A chain lifts the film carriage of a pallet wrapping robot. Its upper sprocket must hang from the mast's head and be adjustable to tension the chain. Datum: the sprocket's axis and the plane of the chain, in mm.

- The sprocket turns on an M12 bolt. Its hub is 24 wide, and a 12 mm spacer stands to its left.
- Two M10 tension screws rise through the mast's head, in the chain's plane, 20 ahead of the axis and 20 behind it. Their nuts are above.
- The head's underside is 92 above the axis. At least 25 of upward adjustment is needed.
- A fall arrester begins 27 to the right of the chain's plane.
- The chain's outside runs 36.4 from the axis.
- The axis carries 2.3 kN in steady lifting and 4.6 kN if the motor stalls.
- 600 a year.

With the arrester on the right, the hanger can hold the sprocket from the left only. It is an angle with one bend: a leg beside the sprocket and a flange over it. The screws then pull in the chain's own plane, so the hanger doesn't tilt.

The leg still bends, because its middle is 28 mm beside the chain. At stall that is 4.6 kN × 28 mm = 129 N m. On the 60 mm of width left beside the bolt hole, 7.94 mm plate sees about 215 MPa, pull included, below S235's yield. The next thinner stock, 6.35 mm, would see about 320 MPa and bend.

The hanger is 72 mm wide, and its top is 62 mm above the axis, which leaves 30 mm for tensioning. The flange is tapped M10, so the screws stay put while their nuts are turned from above. It is laser cut, folded to a 10 mm inside radius and zinc plated.

CAD program (CadQuery, mm):

```python
"""Idler hanger. Its two bolts stand over the chain and rise through the mast head, where nuts draw them up; origin on the idler's axis, 20 mm to the right of the chain's plane."""

import cadquery as cq

T6 = 6.35
T8 = 7.94
DECK_Z = 255
CHAIN_PITCH, CHAIN_LINKS, TEETH = 12.7, 366, 15  # 08B-1, ISO 606
DRIVE_Z = DECK_Z + 2 * T6
GEARBOX_RISE = 75  # from its foot to its output
CHAIN_X, CHAIN_Y, SPROCKET_Z = 196, -20, DRIVE_Z + GEARBOX_RISE
CHAIN_CENTRES = (CHAIN_LINKS - TEETH) * CHAIN_PITCH / 2
IDLER_Z = SPROCKET_Z + CHAIN_CENTRES
IDLER_HUB, IDLER_SPACER, HANGER_TOP = 24, 12, IDLER_Z + 62  # the hanger can rise 30 mm, which is more than two links take
TENSION_SCREWS = [(CHAIN_X + dx, CHAIN_Y) for dx in (-20, 20)]

HANGER_Y = CHAIN_Y - IDLER_HUB / 2 - IDLER_SPACER  # left of the chain, as the arrester hangs on its right

top = HANGER_TOP - IDLER_Z
radius = 10  # inside the bend

hanger = (
    cq.Workplane("YZ")
    .moveTo(HANGER_Y, -22)
    .lineTo(HANGER_Y, top - T8 - radius)
    .tangentArcPoint((radius, radius))
    .lineTo(CHAIN_Y + 18, top - T8)
    .lineTo(CHAIN_Y + 18, top)
    .lineTo(HANGER_Y + radius, top)
    .tangentArcPoint((-radius - T8, -radius - T8))
    .lineTo(HANGER_Y - T8, -22)
    .close()
    .extrude(36, both=True)
)

# Bore for the idler's bolt
hanger = (
    hanger.copyWorkplane(cq.Workplane("XZ", origin=(0, HANGER_Y, 0)))
    .circle(12.2 / 2)
    .cutBlind(T8)
)

# Bores for the tension screws
hanger = (
    hanger.copyWorkplane(cq.Workplane("XY", origin=(0, 0, top)))
    .pushPoints([(x - CHAIN_X, y) for x, y in TENSION_SCREWS])
    .circle(10 / 2)
    .cutBlind(-T8)
)

result = hanger
```
